The shell of a field robot's driven hub, 120 a year. Datum: the tyre's middle plane on the axle, z outboard.

- Tyre: seat 160 across, from z −27 to 27, six round lugs of 12 on a 162 circle at 30°, 90° and so on. Nothing may stand beyond its side at z 38.
- Outboard flange ring: 5 thick, bore 132.2, against z 27. Inboard cover: spigot 135.9 to z −12, against z −27. Each has six M4 screws on a 148 circle at 0°, 60° and so on.
- Bearing: outside 125, from z −2 to 11; its outer ring turns.
- Reducer ring: 100 across, from z 17 to 30, with six lobes of 10 centred on its edge at 0°, 60° and so on. It drives this part with up to 50 N m.

Shocks reach 1,900 N. Mud outside, grease inside.

Tyre, cover, bearing and reducer must run true together. I turn the rim from a sawn 6061 disc and cut all four seats in one chucking.

Outboard it is closed, so there is no seal on that side. The dome rises to z 37, 1 mm inside the tyre's side, and is 6.5 thick in the middle and about 3 over the lobe pockets. Its 132 nose centres the flange ring.

Inside, the bores step down from 136 for the cover to 124.98 for the bearing, with a shoulder at z 11, and to 100.1 for the reducer. The bearing seat is tight because its ring turns.

Six milled pockets of 10.1 take the lobes: 50 N m at 50 mm radius is 170 N each. Six grooves of 12 across the seat take the tyre's lugs, so it cannot slip round. The M4 threads lie between the grooves, with 4 mm of metal towards bore and seat.

The part in CadQuery (millimetres):

```python
"""Rim. The hub's shell, with a plain domed outer face. The reducer's ring drives it by six lobes, and it drives the tyre by six grooves."""

import math
import cadquery as cq

BOTH = (-1, 1)


def ring_of(circle, angles, z=0):
    """Places on a bolt circle of that diameter about the z axis."""
    return [(circle / 2 * math.cos(math.radians(a)), circle / 2 * math.sin(math.radians(a)), z) for a in angles]


PITCH = {3: 0.5, 4: 0.7, 5: 0.8, 6: 1, 8: 1, 10: 1.5, 12: 1, 22: 1, 30: 1.5}
LEAD_IN = 0.5
SEAT_D = 160
SEAT_W = 54
HUB_APEX = 37
DRIVE_LUG = 12
DRIVE_CIRCLE = 162
DRIVE_ANGLES = range(30, 360, 60)
HUB_BEARING, INNER_BEARING_Z, OUTER_BEARING_Z, SEAL = (100, 125, 13), -25, -2, (105, 120, 7)  # 61820-2RS
HUB_SEAT_D, AXLE_END = HUB_BEARING[1] - 0.02, OUTER_BEARING_Z + HUB_BEARING[2]  # N7, as the outer rings turn
RIM_CIRCLE = 148
RIM_ANGLES = range(0, 360, 60)
REDUCER_D = 100
REDUCER_Z = (17, 30)
REDUCER_LOBE = 10
COVER_SPIGOT_D, RIM_FLANGE_T, DOME_D, RIM_FLOOR = 136, 5, 132, REDUCER_Z[1] + 0.5


def holes(mouths, d, depth):
    """Cutters from the mouths up, or down if the depth is negative."""
    return cq.Workplane("XY").pushPoints(mouths).circle(d / 2).extrude(depth)


def tapped(mouths, way, d, depth):
    """Blind threads; the core hole runs two pitches further."""
    return holes(mouths, d, way * depth).union(holes(mouths, d - PITCH[d], way * (depth + 2 * PITCH[d])))


SPACER_Z = INNER_BEARING_Z + HUB_BEARING[2]
RIM_EDGE, RIM_ROOM_D = (DOME_D / 2, SEAT_W / 2 + RIM_FLANGE_T), SEAL[1]
RIM_OUTSIDE = [(SEAT_D / 2 - 1, -SEAT_W / 2), (SEAT_D / 2, 1 - SEAT_W / 2), (SEAT_D / 2, SEAT_W / 2 - 1), (SEAT_D / 2 - 1, SEAT_W / 2), (DOME_D / 2, SEAT_W / 2), RIM_EDGE]
RIM_INSIDE = [(0, RIM_FLOOR), (REDUCER_D / 2 + 0.05, RIM_FLOOR), (REDUCER_D / 2 + 0.05, REDUCER_Z[0] + LEAD_IN), (REDUCER_D / 2 + 0.05 + LEAD_IN, REDUCER_Z[0]),
              (RIM_ROOM_D / 2, REDUCER_Z[0]), (RIM_ROOM_D / 2, AXLE_END), (HUB_SEAT_D / 2, AXLE_END), (HUB_SEAT_D / 2, SPACER_Z + 2), (HUB_SEAT_D / 2 + 1, SPACER_Z + 1),
              (COVER_SPIGOT_D / 2, SPACER_Z + 1), (COVER_SPIGOT_D / 2, LEAD_IN - SEAT_W / 2), (COVER_SPIGOT_D / 2 + LEAD_IN, -SEAT_W / 2)]
HUB_DOME_R = (RIM_EDGE[0] ** 2 + (HUB_APEX - RIM_EDGE[1]) ** 2) / (2 * (HUB_APEX - RIM_EDGE[1]))
DOME_MID = (DOME_D / 4, HUB_APEX - HUB_DOME_R + math.sqrt(HUB_DOME_R ** 2 - (DOME_D / 4) ** 2))
RIM_POCKETS, RIM_POCKET_D = ring_of(REDUCER_D, RIM_ANGLES, REDUCER_Z[0]), REDUCER_LOBE + 0.1

part = (
    cq.Workplane("XZ")
    .polyline(RIM_INSIDE + RIM_OUTSIDE)
    .threePointArc(DOME_MID, (0, HUB_APEX))
    .close()
    .revolve(360, (0, 0), (0, 1))
    .cut(holes(RIM_POCKETS, RIM_POCKET_D, RIM_FLOOR - REDUCER_Z[0]))
    .cut(holes(ring_of(DRIVE_CIRCLE, DRIVE_ANGLES, -SEAT_W / 2), DRIVE_LUG, SEAT_W))
)
for s in BOTH:
    part = part.cut(tapped(ring_of(RIM_CIRCLE, RIM_ANGLES, s * SEAT_W / 2), -s, 4, 13))

result = part
```
